Under a barber chair's seat, a steel carrier plate holds the footrest. The footrest reaches far forward, so it needs a support near the plate's front as well as at its rear posts.

- Datum: the carrier plate's flat underside, 158 mm ahead of the column. The plate is 5 mm thick, and the seat board covers its top.
- The footrest's tie plate is 10 mm thick, with a 9 mm hole. Its top face must sit 37 mm below the datum.
- An M8 x 25 button-head screw comes up through the tie plate and must come out again when the footrest is removed.
- Two carrier ribs leave 48 mm between them here.
- With 450 N on the footrest, 600 mm ahead of the column, the screw pulls down with up to 2.0 kN.
- Salon damp. 400 needed each year.

With the seat board on top, the screw can only be worked from below, so the part is a blind-tapped post welded to the plate. It is S355 bar, which welds well to the carrier and is powder coated with it.

The length is 37 mm, to meet the tie plate. The 22 mm diameter leaves 7 mm of wall round the thread. The 13 mm that it leaves to each rib is too narrow for a MIG nozzle, which is about 20 mm across, so the boss is welded to the plate before the ribs go on. At 2.0 kN the M8 screw sees only about 55 MPa.

The M8 x 25 screw reaches 15 mm into the boss after the tie plate. I tap 18 mm deep and drill to 23 mm, so the screw clamps before it runs out of thread and the tap has room for chips.

The boss is drilled, tapped and parted off in the lathe, with no second operation.

The model, in CadQuery:

```python
"""Stay boss, upright as in the chair.

The origin is the centre of its lower end, which meets the tie plate;
the carrier plate's underside is at z = 37.
"""

import cadquery as cq

PITCH = {4: 0.7, 5: 0.8, 6: 1, 8: 1.25, 10: 1.5, 12: 1.75}

VINYL = 1
SEAT_Z = 413
CARRIER_T = 5
CARRIER_Z = SEAT_Z - VINYL - CARRIER_T
STAY_D = 22
STAY_Z = 370


def tapped(size, thread, depth):
    """A tapped hole up from the origin, with its drill point."""
    d = round(size - PITCH[size] + 0.01, 1)
    return (
        cq.Workplane("XZ")
        .polyline([
            (0, 0),
            (size / 2, 0),
            (size / 2, thread),
            (d / 2, thread),
            (d / 2, depth),
            (0, depth + 0.3 * d),
        ])
        .close()
        .revolve(360, (0, 0), (0, 1))
    )


result = (
    cq.Workplane("XY")
    .circle(STAY_D / 2)
    .extrude(CARRIER_Z - STAY_Z)
    .cut(tapped(8, 18, 23))
)
```
